Two of these carry the lift arm of a soil tiller on the frame of a tracked machine. The arm's trunnion, 87.9 mm in diameter, turns in the part through 55 degrees, slowly and often, in mud and dust; beyond a collar on it, 120 mm of its length is free. The frame offers a flat pad 140 mm from the trunnion's axis and parallel to it. The pad is 15 mm thick, with 13.5 mm holes for M12 bolts at 68 mm to either side of the axis, and at -20 and +28 mm along it, counted outward from a point 40.5 mm beyond the collar. At the lift's full pressure the trunnion pushes with 14 kN, of which 9 kN pulls away from the pad and 11 kN acts parallel to it, across the axis. Production is 600 a year.

The sideways 11 kN, 140 mm from the pad, makes 1.5 kN·m, so the foot must be wide. It is 170 x 88 mm and 20 mm thick, tapped for the four M12 bolts. The worst pair pulls with about 16 kN, of which the bolt nearer the middle takes about 9.

A boss, ribs and a foot in one piece suit a sand casting, and ductile iron stands knocks. The boss is 116 mm outside and 80 mm long, bored to 88. The trunnion presses with 14,000 / (88 x 80) = 2 MPa, low enough for greased iron on iron. An M8 hole on the side away from the foot takes the grease nipple.

A 12 mm web joins boss and foot, with three ribs running the same way and one across. Where web and foot meet, the stress is roughly 20 MPa. The shape is the same on both sides of a middle parting, with 1.5 to 2 degrees of draft. The foot has 4 mm of stock, which is milled off.

The part in build123d (millimetres):

```python
"""Pivot bracket."""

import math
from build123d import *

CUT = Mode.SUBTRACT


def polar(radius, angle, centre=(0, 0)):
    return centre[0] + radius * math.cos(math.radians(angle)), centre[1] + radius * math.sin(math.radians(angle))


TUBE_D = 88
BRACKET_REACH = 140
BRACKET_FOOT = (170, 88, 20)
FOOT_STOCK = 4
BRACKET_BOLTS, BRACKET_R = [(u, w) for u in (-68, 68) for w in (-20, 28)], 58


def raised(axis, start, end, draw, mode=Mode.ADD, taper=0):
    """Extrudes the sketch draw from start to end along an axis. Sketches are (y, z) for x, (x, z) for y and (x, y) for z."""
    plane = {"x": Plane.YZ.offset(start), "y": Plane.XZ.offset(-start), "z": Plane.XY.offset(start)}[axis]
    with BuildSketch(plane) as sketch:
        add(draw)
    extrude(sketch.sketch, (start - end) if axis == "y" else (end - start), mode=mode, taper=taper)


def outline(*corners):
    """A polygon; a corner's third number is its radius."""
    with BuildSketch(mode=Mode.PRIVATE) as sketch:
        points = [corner[:2] for corner in corners]
        clockwise = sum(a[0] * b[1] - a[1] * b[0] for a, b in zip(points, points[1:] + points[:1])) < 0
        Polygon(*points[::-1 if clockwise else 1], align=None)
        for u, v, *radius in corners:
            if radius and radius[0]:
                fillet(sketch.vertices().sort_by_distance((u, v, 0))[0], radius[0])
    return sketch.sketch


def oblong(us, vs, radius=0):
    return outline(*((u, v, radius) for u, v in ((us[0], vs[0]), (us[1], vs[0]), (us[1], vs[1]), (us[0], vs[1]))))


def discs(d, *centres):
    with BuildSketch(mode=Mode.PRIVATE) as sketch:
        with Locations(*(centres or [(0, 0)])):
            Circle(d / 2)
    return sketch.sketch


def block(xs, ys, zs, radius=0, mode=Mode.ADD):
    raised("z", *zs, oblong(xs, ys, radius), mode)


def holes(axis, start, end, d, *centres):
    raised(axis, start, end, discs(d, *centres), CUT)


def turned(*profile, mode=Mode.ADD):
    """Revolves a profile of (diameter, z) or (diameter, z, radius) about Z."""
    with BuildSketch(Plane.XZ) as sketch:
        add(outline(*((d / 2, *rest) for d, *rest in profile)))
    revolve(sketch.sketch, Axis.Z, mode=mode)


def pivot_bracket_casting(stock=0):
    """A boss on a web with three ribs, and the foot, which looks along +X. It is drawn from the parting at z = 0 both ways."""
    length, width, foot = BRACKET_FOOT
    with BuildPart() as part:
        turned((0, 0), (2 * BRACKET_R, 0), (2 * BRACKET_R - 3, 40 + stock), (0, 40 + stock))
        raised("z", 0, 6, outline(polar(50, 100), polar(50, -100), (BRACKET_REACH - 10, 3 - length / 2), (BRACKET_REACH - 10, length / 2 - 3)), taper=2)
        raised("z", 0, width / 2, oblong((BRACKET_REACH - foot, BRACKET_REACH + FOOT_STOCK), (-length / 2, length / 2), 4), taper=1.5)
        for v in (-40, 0, 40):
            raised("z", 0, 32, oblong((25, BRACKET_REACH - 10), (v - 5, v + 5)), taper=2)
        raised("z", 0, 30, oblong((82, 92), (-40, 40)), taper=2)
        holes("z", 0, 50, TUBE_D) if not stock else turned((0, 0), (TUBE_D - 2 * stock - 3, 0), (TUBE_D - 2 * stock, 40 + stock), (0, 40 + stock), mode=CUT)
        mirror(about=Plane.XY)
    return part.part


with BuildPart() as part:
    add(pivot_bracket_casting())
    block((BRACKET_REACH, BRACKET_REACH + 10), (-100, 100), (-50, 50), mode=CUT)
    holes("x", BRACKET_REACH - BRACKET_FOOT[2] - 1, BRACKET_REACH, 12, *BRACKET_BOLTS)
    holes("x", -BRACKET_R, 0, 8, (0, 0))  # for the grease nipple

result = part.part
```
